A welding robot stands on a low steel plinth that lies on the workshop floor. This part is a cross member under the plinth's deck, beneath the robot's base.

- It spans between two side beams whose inner faces are 1,000 mm apart. They are 80 mm high.
- The deck's underside is 80 mm above the floor and must rest on it.
- Nuts hang under the deck, so stay within 50 mm of the part's centre line.
- Load: up to 3.5 kN from the robot's weight and its acceleration, near the middle. Workshop floors are uneven, so assume that the part may hang free between the side beams.
- Damp floor, grinding dust.
- 20 a year.

The height is given: 80 mm from floor to deck. A standard 40 x 80 box section in S235, set on edge, fills it without any machining.

With a 3 mm wall and rounded corners its section modulus is about 13,400 mm³. If the floor is hollow and 3.5 kN acts at mid-span, the moment is 3,500 x 1,000 / 4 = 875 N m and the stress 65 MPa, well below the steel's 235. It sags about 0.65 mm. On a flat floor it doesn't bend at all.

It is sawn square to 1,000 mm, so that both ends meet the side beams, and welded to them and to the deck. At 40 mm wide it stays 30 mm inside the room on each side, which leaves space for the welding torch beside the nuts. Paint follows after welding.

The model, in CadQuery:

```python
"""Plinth rib, lengthwise along x. The origin is at its middle, 40 mm above the floor."""

import cadquery as cq

PLINTH_X = 540
PLINTH_TOP = 88
DECK = 8
BEAM_W, BEAM_H, BEAM_WALL, BEAM_R = 40, PLINTH_TOP - DECK, 3, 4.5
RIB_LENGTH = 2 * (PLINTH_X - BEAM_W)

inside = (
    cq.Workplane("XY")
    .box(RIB_LENGTH, BEAM_W - 2 * BEAM_WALL, BEAM_H - 2 * BEAM_WALL)
    .edges("|X")
    .fillet(BEAM_R - BEAM_WALL)
)

result = (
    cq.Workplane("XY")
    .box(RIB_LENGTH, BEAM_W, BEAM_H)
    .edges("|X")
    .fillet(BEAM_R)
    .cut(inside)
)
```
